Carriages on a gripper bar are joined by lazy tongs, so that all gaps open alike. This link closes the tongs at each end of the row, from the last carriage's pivot to the last knee.

- The other links measure 130 mm from pivot to knee, and this one must match them.
- Both joints turn on hardened pins, 9.98 mm across. Each pin has 8.9 mm of shoulder for this link and another one, 4 mm thick, and needs some play.
- Halfway along, it must take a push-in clip with a 5 mm stem, for air and sensor lines.
- The gap changes from 150 to 250 mm, driven by a cylinder with 240 N. Two such links share the force.
- Wet soil, no regular greasing.
- 200 a year, four per robot.

The load is small. At the close pitch the link stands at acos(75 / 130) = 55° to the bar, so it carries 120 / cos 55° = 209 N along its length. Beside a pin hole, (18 − 10.1) × 4 = 32 mm² takes that at 7 N/mm². Handling and wear therefore set the size.

A thickness of 4 mm leaves 0.9 mm of play on the shoulder, shared over three gaps, and gives the pin a fair length to bear on. A width of 18 mm leaves 4 mm round each hole. The ends are round, so they sweep no more room than they need.

The blank is laser-cut from 304 stainless, which lives with wet soil unpainted. The two 10.1 mm pin holes are drilled, since they are bearings and a cut edge would be rough and tapered. The 5 mm clip hole at 65 mm is drilled too.

CAD program (CadQuery, mm):

```python
"""Short link."""

import cadquery as cq

PLATE_THICK = 4
LINK_HALF = 130
LINK_WIDTH = 18
LINK_HOLE = 10.1
LOOM_STEM = 5

result = (
    cq.Workplane("XY")
    .center(-LINK_HALF / 2, 0)
    .slot2D(LINK_HALF + LINK_WIDTH, LINK_WIDTH)
    .extrude(PLATE_THICK)
    # The pivot and the knee
    .faces(">Z")
    .workplane(origin=(0, 0, 0))
    .pushPoints([(0, 0), (-LINK_HALF, 0)])
    .hole(LINK_HOLE)
    # half way to it, the seat of a loom clip
    .faces(">Z")
    .workplane(origin=(0, 0, 0))
    .pushPoints([(-LINK_HALF / 2, 0)])
    .hole(LOOM_STEM)
)
```
